Job: carry the second moving tube of a lifting column on its nut, and hold the bearing of the screw that drives the third. Height is tight, so the parts below and above reach into this one. Measure from the face that the nut's flange presses up against, z up.

Below: the tube is 46 mm square inside, with its foot at z -13 and M3 screws through front and back at x ±11, z -3. When closed, a 38 mm round boss with screw heads on it rises to z -5.3 on the axis. The nut's flange is 40 mm across and 4 thick, its body 23.95 mm up to z 12, with four M3 screws on a 30 mm circle.

Above: a tube 37 mm square inside comes down to z 4. Inside it the next screw starts at z 13 with a turning locknut 29.5 mm across, then a 25 x 32 x 4 bearing from z 17.5, to be held both ways. Stay below z 24, screw heads included.

Load 135 N, dry indoor air, 200 a year.

The closed height decides this shape. The piece is a 45.8 mm square plug from z -13 to 3, hollowed from below by a 41 mm round recess. The lower boss and the nut's flange both sit inside that recess instead of adding to the stack.

The side threads run through the wall into the recess and have about 5.6 mm of metal.

Above the plug, the bearing boss must enter a 37 mm square tube. The bearing is 32 mm across, and the four M3 screws that hold it lie on a 37 mm circle. A round boss that small has no room for them, so I make it 36.4 mm square and put the screws in its corners. A shoulder supports the ring from below, and a 30.4 mm chamber under it clears the locknut.

I mill it from 6061-T6 in two set-ups, tap it in a jig and anodise it. The 24 mm nut bore and the 32 mm bearing seat share one axis.

The model, in CadQuery:

```python
"""Carrier 2."""

import math
import cadquery as cq

EDGE = 0.5  # chamfer of outer edges and lead-ins
SMALL_EDGE = 0.3
SLIP = 0.2  # play across a plug in its tube, and a tube in its socket
PITCH = {3: 0.5, 4: 0.7, 5: 0.8}
TAP_DRILL = {3: 2.5, 4: 3.3, 5: 4.2}
TUBE_W = (70, 60, 50, 40)
TUBE_WALL = (2, 2, 2, 1.5)
TUBE_INSIDE = [w - 2 * wall for w, wall in zip(TUBE_W, TUBE_WALL)]
STEP = 17  # from one rim to the next
FOOT_Z = tuple(32 + k * STEP for k in range(4))  # 65 of overlap is left at full lift
CARRIER_SCREW_RISE = 10  # above the feet of tubes 2 and 3; the screws' heads meet the stop pads
BLOCK_TOP_Z = 53
PLUG_R = 2  # corners of all that fits inside a tube
PULLEY_Z = 3.6
NUT_H = (15, 16, 16)
NUT_D = (16, 24, 31)
NUT_FLANGE_W, NUT_FLANGE = (33, 40, 36.4), 4  # the third flange is square
NUT_PCD = (23, 30, 39)
RUNNING_GAP = 1  # between what turns and what doesn't
BEARING = {1: (17, 26, 5), 2: (25, 32, 4)}  # 6803 and 6705
RETAINER_PCD = {k: BEARING[k][1] + 5 for k in BEARING}  # four flanged screw heads hold each outer ring down
SHOULDER_H = 2
LOCKNUT_H = 4
JOURNAL_START = LOCKNUT_H + 0.5
CHAMBER_D = {1: 23.5, 2: 30.4}  # round the locknut
BOSS_W, BOSS_R = {1: 38, 2: 36.4}, 5  # the first boss is round, the second square
PLATE_Z = ((BLOCK_TOP_Z, FOOT_Z[2] - RUNNING_GAP), (FOOT_Z[2], FOOT_Z[3] - RUNNING_GAP))
CARRIER_SCREW_PITCH = (22, 22, 28)
NUT_Z = [46.5]
SCREW_Z = [PULLEY_Z]
BEARING_Z, BOSS_TOP_Z = {}, {}
for k in (1, 2):
    SCREW_Z.append(NUT_Z[k - 1] + NUT_H[k - 1] + RUNNING_GAP)
    BEARING_Z[k] = SCREW_Z[k] + JOURNAL_START
    BOSS_TOP_Z[k] = BEARING_Z[k] + BEARING[k][2]
    NUT_Z.append(BOSS_TOP_Z[k] + SHOULDER_H + RUNNING_GAP)
CARRIER_Z = [z + NUT_FLANGE for z in NUT_Z]  # the face that each nut's flange bears on
CARRIER_W = [w - SLIP for w in TUBE_INSIDE[1:]]
CARRIER_SCREW_Z = [FOOT_Z[1] + CARRIER_SCREW_RISE, FOOT_Z[2] + CARRIER_SCREW_RISE]


def corners(dx, dy):
    """The four points of a rectangular pattern."""
    return [(a * dx / 2, b * dy / 2) for a, b in ((-1, -1), (1, -1), (1, 1), (-1, 1))]


def nut_holes(k):
    return corners(NUT_PCD[k] / math.sqrt(2), NUT_PCD[k] / math.sqrt(2))


def retainer_holes(k):
    return corners(RETAINER_PCD[k] / math.sqrt(2), RETAINER_PCD[k] / math.sqrt(2))


def tapped(d, depth):
    """The room of a blind tapped hole under z = 0: the thread, three pitches of tap drill and its point."""
    r, end = TAP_DRILL[d] / 2, depth + 3 * PITCH[d]
    return (
        cq.Workplane("XZ")
        .polyline([(0, 0), (0, -end - r * math.tan(math.radians(20))), (r, -end), (r, -depth), (d / 2, -depth), (d / 2, 0)])
        .close()
        .revolve(360, (0, 0, 0), (0, 1, 0))
    )


NUT_THREAD = 7


def boss(k, low, high):
    """Round the bearing of screw k."""
    return (
        cq.Workplane("XY", origin=(0, 0, low))
        .rect(BOSS_W[k], BOSS_W[k])
        .extrude(high - low)
        .edges("|Z")
        .fillet(BOSS_R)
        .faces(">Z")
        .edges()
        .chamfer(SMALL_EDGE)
    )


k = 1

w, zero = CARRIER_W[k], CARRIER_Z[k]
low, high = [z - zero for z in PLATE_Z[k]]
outside, seat, top = BEARING[k + 1][1], BEARING_Z[k + 1] - zero, BOSS_TOP_Z[k + 1] - zero

part = (
    cq.Workplane("XY", origin=(0, 0, low))
    .rect(w, w)
    .extrude(high - low)
    .edges("|Z")
    .fillet(PLUG_R)
    .faces(">Z")
    .edges()
    .chamfer(EDGE)
    .union(boss(k + 1, high, top))
)

# flange recess, nut bore, locknut chamber and bearing seat
flange_r, nut_r = NUT_FLANGE_W[k] / 2 + EDGE, NUT_D[k] / 2
chamber_r, chamber_z = CHAMBER_D[k + 1] / 2, NUT_H[k] - NUT_FLANGE
bore = (
    cq.Workplane("XZ")
    .polyline(
        [
            (0, low),
            (flange_r, low),
            (flange_r, 0),
            (nut_r + EDGE, 0),
            (nut_r, EDGE),
            (nut_r, chamber_z),
            (chamber_r, chamber_z),
            (chamber_r, seat),
            (outside / 2, seat),
            (outside / 2, top - SMALL_EDGE),
            (outside / 2 + SMALL_EDGE, top),
            (0, top),
        ]
    )
    .close()
    .revolve(360, (0, 0, 0), (0, 1, 0))
)
part = part.cut(bore)

retainer_hole = tapped(3, NUT_THREAD)
for x, y in retainer_holes(k + 1):
    part = part.cut(retainer_hole.translate((x, y, top)))

nut_hole = retainer_hole.rotate((0, 0, 0), (1, 0, 0), 180)
for x, y in nut_holes(k):
    part = part.cut(nut_hole.translate((x, y, 0)))

# the carrier's screw holes, front and back, run through into the recess
screw_holes = (
    cq.Workplane("XZ", origin=(0, 0, CARRIER_SCREW_Z[k] - zero))
    .pushPoints([(-CARRIER_SCREW_PITCH[k] / 2, 0), (CARRIER_SCREW_PITCH[k] / 2, 0)])
    .circle(3 / 2)
    .extrude(w, both=True)
)
part = part.cut(screw_holes)

result = part
```
